A truck's tiller folds down on a hinge above a small swivelling base plate. Two upright plates, one on each side, carry the hinge.

- Datum: swivel axis and the base plate's top; positive is toward the operator.
- Hinge pin, 20 mm: at +22, height 47. It is tight in one plate.
- Stop bar, 12 mm, welded into both plates: at -4, height 70. The upright tiller leans on it 23 mm above the hinge.
- A cap lies on top at height 95.5, from -40 to -8.
- The base plate is 104 square.
- A person pushes the grips, 421 mm above the hinge, with 400 N.
- A cover leaves room from -55 to +55.
- Welded steel all round; indoors. Two per truck, 400 a year.

The short lever to the stop bar sets the forces: 400 N × 421 / 23 = 7.3 kN on the bar, so 3.7 kN in each plate, and slightly less at the hinge.

In 6 mm S355 the bar's hole then sees 3700 / (12.3 × 6) = 50 MPa, and the pin's hole about 29. At the base, half of 400 N × 468 mm bends a foot 78 long: 94 N m / (6 × 78² / 6) = 15 MPa. The plate could be thinner for strength, but 6 mm gives the pin a decent seat and the welds some body.

It is laser-cut, and the pin's hole is reamed to 20 mm, for a tight fit on one side. The bar's is 12.3, loose enough to push the bar through before welding.

The foot runs from -32 to +46, so the hinge stands well inside it. The top is level under the cap and slopes down behind it.

The part in OpenSCAD (millimetres):

```openscad
// Foot cheek. The swivel axis is at x = 490 and the base plate's top at z = 698; y runs through the thickness.

$fn = 96;

TILLER_X = 490;
FOOT_Z = [690, 698];
HINGE_X = TILLER_X + 22;
HINGE_Z = 745;
HINGE_PIN = 20;
FOOT_T = 6;
STOP_D = 12;
STOP_AT_HINGE = [-26, 23];
COVER_Z = [688, 800];
COVER_T = 2.5;
FOOT_CAP_Z = [COVER_Z[1] - COVER_T - 4, COVER_Z[1] - COVER_T];

STOP_BAR = [HINGE_X + STOP_AT_HINGE[0], HINGE_Z + STOP_AT_HINGE[1]];

eps = 0.01;

function unit(v) = v / norm(v);

// Arc of radius r that rounds the convex corner p between a and b, counterclockwise.
function fillet(a, p, b, r, steps = 24) =
    let (
        u = unit(a - p),
        v = unit(b - p),
        half = acos(u * v) / 2,
        centre = p + unit(u + v) * r / sin(half),
        start = atan2(u[0], -u[1]),
        sweep = 180 - 2 * half
    )
    [for (i = [0 : steps])
        let (t = start + sweep * i / steps)
        centre + r * [cos(t), sin(t)]];

// Extrudes an x-z profile along y, from start to end.
module pad(start, end) {
    translate([0, end, 0])
        rotate([90, 0, 0])
            linear_extrude(height = end - start)
                children();
}

module holes(start, end, centres, d) {
    pad(start - eps, end + eps)
        for (c = centres)
            translate(c)
                circle(d = d);
}

module outline() {
    x = TILLER_X;
    top = FOOT_CAP_Z[0];
    foot_left = [x - 32, FOOT_Z[1]];
    foot_right = [x + 46, FOOT_Z[1]];
    shoulder = [x + 46, HINGE_Z + 18];
    top_right = [x + 2, top];
    top_left = [x - 32, top];

    polygon(concat(
        [foot_left, foot_right],
        fillet(foot_right, shoulder, top_right, 15),
        fillet(shoulder, top_right, top_left, 5),
        [top_left]
    ));
}

module cheek() {
    difference() {
        pad(0, FOOT_T) outline();
        holes(0, FOOT_T, [[HINGE_X, HINGE_Z]], HINGE_PIN);
        holes(0, FOOT_T, [STOP_BAR], STOP_D + 0.3);
    }
}

cheek();
```
